We need a carrier that holds a soft lithium pack on a small robot's chest in any attitude, headstands included. Build rate: 500 a year.

The datum is the front face of the torso plate, on the centre line at hip-axis height. The pack is 84 wide, 16 thick and 52 high, weighs 155 g, and is centred at height 57. It needs 1 mm foam on its faces, squeezed to 0.75, and 1 mm of room round its edges. Its two leads leave downward, 6 to 12 mm left of centre and about 9 mm from the plate.

The plate offers M2 threads at ±47.5, heights 40 and 78, reached from the front. Heads of other screws, 4 mm across, stand 1.6 mm proud of it at ±46, heights 54 and 69, and at ±32.5, height 27. A chest cover closes over everything: inside faces at ±52 and height 85.8, with 45° corners running from 40.5 across, 23.3 forward to 52 across, 11.8 forward. Screw ends of a lamp reach back to 19.5 mm from the plate, and must never touch the pouch.

A pouch cell must be neither squeezed nor pricked, so the tray is a shallow box that stands on the plate by its feet. Its depth is 16 + 2 × 0.75 + 1.2 = 18.7 mm. The closed face stands between the pouch and the lamp's screws, 0.8 mm clear of them.

The pack weighs only 1.5 N, so 1.2 mm aluminium 5052 is enough, laser-cut and bent. A ledge below carries the pack, side walls locate it, and a lip half as deep as the tray keeps it in when the robot is upside down. A notch 28 mm wide in the ledge lets the leads out.

Four feet, each 8 mm wide, turn outward from the side walls, so a driver reaches the screws from the front with the pack in place. They end at ±51, inside the cover. Elsewhere the side walls and the ledge stop 2.4 mm short of the plate, 0.8 mm clear of the screw heads on it.

CAD program (CadQuery, mm):

```python
"""Pack tray. Shuts the pack in against the front plate: a ledge under it, a lip over it, and a guard between it and the chest light.
x runs across and y up from the brief's datum; z = 0 is the outside of the closed face, and the plate's front lies at z = 18.7."""

import cadquery as cq

SKIN = 1.2
M2_CLEAR = 2.4
PACK, PACK_Z = (84, 16, 52), 57  # three 505080 cells and their protection board
FOAM = 1
FOAM_SQUEEZED = 0.75
LEDGE_NOTCH = (28, 12)
TRAY_DEPTH = PACK[1] + 2 * FOAM_SQUEEZED + SKIN
TRAY_FOOT, TRAY_SCREW_X, TRAY_SCREWS_Z = 8, 47.5, (40, 78)


def trough(across, length, depth):
    """A sheet along y with both long edges folded up toward +z."""
    low_side = (True, True, False)
    outside = cq.Workplane("XY").box(across, length, depth, centered=low_side).edges("|Y and <Z").fillet(2 * SKIN)
    inside = (
        cq.Workplane("XY", origin=(0, 0, SKIN))
        .box(across - 2 * SKIN, length, depth, centered=low_side)
        .edges("|Y and <Z")
        .fillet(SKIN)
    )
    return outside.cut(inside)


side, low, high, start = PACK[0] / 2 + FOAM + SKIN, PACK_Z - PACK[2] / 2 - FOAM - SKIN, PACK_Z + PACK[2] / 2 + FOAM + SKIN, 2 * SKIN
flat, bottom, top, reach = side - 3 * SKIN, low + start, high - start, TRAY_DEPTH - start

# ledge and lip
ledge_z, lip_z = TRAY_DEPTH - LEDGE_NOTCH[1], TRAY_DEPTH / 2
ends = (
    trough(high - low, 2 * flat, reach)
    .rotate((0, 0, 0), (0, 0, 1), 90)
    .cut(cq.Workplane("XY", origin=(0, 0, ledge_z)).box(LEDGE_NOTCH[0], high - low, TRAY_DEPTH, centered=(True, True, False))
         .intersect(cq.Workplane("XY").box(4 * side, high, 4 * TRAY_DEPTH).translate((0, -high / 2, 0))))
    .cut(cq.Workplane("XY", origin=(0, 0, lip_z)).box(4 * side, high, TRAY_DEPTH, centered=(True, False, False)))
    .edges("|Y")
    .filter(lambda e: e.Center().z > start)
    .fillet(2)
)

# side walls
sides = trough(2 * side, top - bottom, reach).edges("|X and >Z and <Y").fillet(1)

# rounded inside corners of the closed face
corner = 0.5
webs = (
    cq.Workplane("XY")
    .rarray(2 * flat + corner, top - bottom + corner, 2, 2)
    .rect(corner, corner)
    .extrude(SKIN)
    .cut(
        cq.Workplane("XY")
        .rarray(2 * (flat + corner), top - bottom + 2 * corner, 2, 2)
        .circle(corner)
        .extrude(SKIN)
    )
)

tray = sides.union(ends).union(webs).translate((0, PACK_Z, 0))

# screw feet, folded outward from the side walls
inner, tip = side - SKIN, TRAY_SCREW_X + 3.5
for y in TRAY_SCREWS_Z:
    foot = (
        cq.Workplane("XZ", origin=(0, y, 0))
        .moveTo(inner, reach - SKIN)
        .lineTo(inner, reach)
        .tangentArcPoint((inner + start, TRAY_DEPTH), relative=False)
        .lineTo(tip, TRAY_DEPTH)
        .lineTo(tip, TRAY_DEPTH - SKIN)
        .lineTo(inner + start, TRAY_DEPTH - SKIN)
        .tangentArcPoint((side, reach), relative=False)
        .lineTo(side, reach - SKIN)
        .close()
        .extrude(TRAY_FOOT / 2, both=True)
        .edges("|Z and >X")
        .fillet(2)
        .cut(cq.Workplane("XY", origin=(TRAY_SCREW_X, y, 0)).circle(M2_CLEAR / 2).extrude(2 * TRAY_DEPTH))
    )
    tray = tray.union(foot).union(foot.mirror("YZ"))

result = tray
```
